- One of two journals on which a drone's camera cradle tilts through 115 degrees.
- Datum: the cradle's outer face, on the tilt axis.
- An M2 screw with a 4 mm head clamps the journal to that face and runs on through the cradle's 1.6 mm nylon wall into the camera.
- The fixed nylon cheek lies from 0.3 to 2.5 mm out from the datum, and has a reamed 3.5 mm hole with a 0.3 mm chamfer at its outer mouth.
- The cradle must turn freely when the screw is tight, with no more than 0.05 mm of play in the hole, and must not slip out sideways.
- Load: up to 20 N across the axis, if the servo stalls.
- The cage wall is 6.35 mm from the datum; the screw's head is 1.6 mm high.
- No lubrication; some grit.
- Two per aircraft, 600 a year.

The screw has to be tight while the cradle stays free, so the bush must be longer than the cheek needs. The cheek ends 2.5 mm from the cradle's face; a 2.7 mm journal leaves 0.2 mm, and the screw doesn't pinch the cheek. It does squeeze the cradle's nylon wall between the journal and the camera, so it is tightened to only 0.05 N m, with medium threadlocker to keep it there. That is about 0.05 / (0.2 x 0.002) = 125 N, or 27 MPa on the 4.6 mm² of the journal's end, against some 45 MPa at yield for the nylon; 0.2 N m, usual for an M2 screw in metal, would crush the wall.

The journal is 3.47 mm across, which gives 0.03 mm of play in the 3.5 mm hole. A 5 mm flange, 0.6 mm thick, keeps the cheek on and supports the screw's 4 mm head. With that head the stack ends 1.45 mm short of the cage wall. The 2.2 mm bore clears the M2 screw and leaves a 0.6 mm wall.

If one bush took all 20 N, it would press on the 1.9 mm of the cheek inside the chamfer with 20 / (3.47 x 1.9) = 3.0 MPa, little for brass on dry nylon. C360 turns cleanly to this size from bar. A 0.1 mm chamfer leads the journal into its hole.

The part in CadQuery (millimetres):

```python
"""Pivot bush."""

import cadquery as cq

M2_CLEAR = 2.2
BUSH_FLANGE_T = 0.6
CHEEK_HOLE = 3.5
REAMED_PLAY = 0.03
PIVOT_BUSH = (CHEEK_HOLE - REAMED_PLAY, 2.7, 5, M2_CLEAR)


def make_bush(d, length, flange, bore):
    """A screw clamps it to the cradle, and it turns in the fixed cheek; z = 0 is the cradle's outer face"""
    return (
        cq.Workplane("XZ")
        .polyline([
            (bore / 2, 0),
            (d / 2 - 0.1, 0),
            (d / 2, 0.1),
            (d / 2, length),
            (flange / 2, length),
            (flange / 2, length + BUSH_FLANGE_T),
            (bore / 2, length + BUSH_FLANGE_T),
        ])
        .close()
        .revolve(360, (0, 0, 0), (0, 1, 0))
    )


result = make_bush(*PIVOT_BUSH)
```
